A scrubbing deck is a flat 5 mm steel plate over two disc brushes. Each disc needs a skirt that holds back spray between plate and brush, and stiffens the plate's edge.

Datum: the disc's axis and the plate's underside.

- The plate's edge is round, 178 mm in radius. Toward the other disc it runs into a waist 190 mm wide, where there is no free edge.
- The brush is 355 mm in diameter and its top turns 25 mm below the plate. It may rise by about 1 mm.
- The skirt is welded to the plate.
- The deck gets knocks from kerbs and rack feet, and is always wet with detergent.
- Required: 300 a year.

The brush is 177.5 mm in radius, almost as large as the plate, so a skirt under the plate's edge cannot hang down beside it. It has to end above it. I make it 18 mm deep, which closes most of the 25 mm gap and leaves 7 mm over the turning brush.

A strip on edge is the natural shape: 3 mm mild steel, the plate's own kind for easy welding, laser-cut and rolled to 178 mm outside, flush with the plate. Standing on edge it stiffens the rim far more than its weight suggests.

It covers 290°. The waist's corners lie asin(95 / 178) = 32° either side of the line to the other disc, and the strip ends at 35°, just short of them. It is powder coated with the deck after welding. On square cut edges the coat would be thin, and on a deck that is always wet they would soon rust. So I round the lower edges and both ends to 1 mm ahead of coating; only the upper edges stay square, for the weld. The rounded edges remain the first place to watch for rust.

The part in FreeCAD (millimetres):

```python
"""Deck rim. Its lower edge is at z = 0, and the plate's underside at z = 18."""

import FreeCAD as App
import Part
from FreeCAD import Vector


def band_section(inner, outer, z0, z1):
    """The section of a strip that is rolled about z."""
    points = [Vector(inner, 0, z0), Vector(inner, 0, z1), Vector(outer, 0, z1), Vector(outer, 0, z0)]
    return Part.Face(Part.makePolygon(points + points[:1]))


COVER_RADIUS = 178
RIM_THICK, RIM_DEPTH, RIM_ARC = 3, 18, 290
RIM_EDGE = 1  # radius of the exposed edges, so that the powder coat covers them


def make_deck_rim():
    section = band_section(COVER_RADIUS - RIM_THICK, COVER_RADIUS, 0, RIM_DEPTH)
    rim = section.revolve(Vector(0, 0, 0), Vector(0, 0, 1), RIM_ARC)
    # all but the four upper edges, which are welded to the plate
    exposed = [e for e in rim.Edges if e.CenterOfMass.z < RIM_DEPTH - RIM_EDGE]
    return rim.makeFillet(RIM_EDGE, exposed)


result = make_deck_rim()
Part.show(result)
```
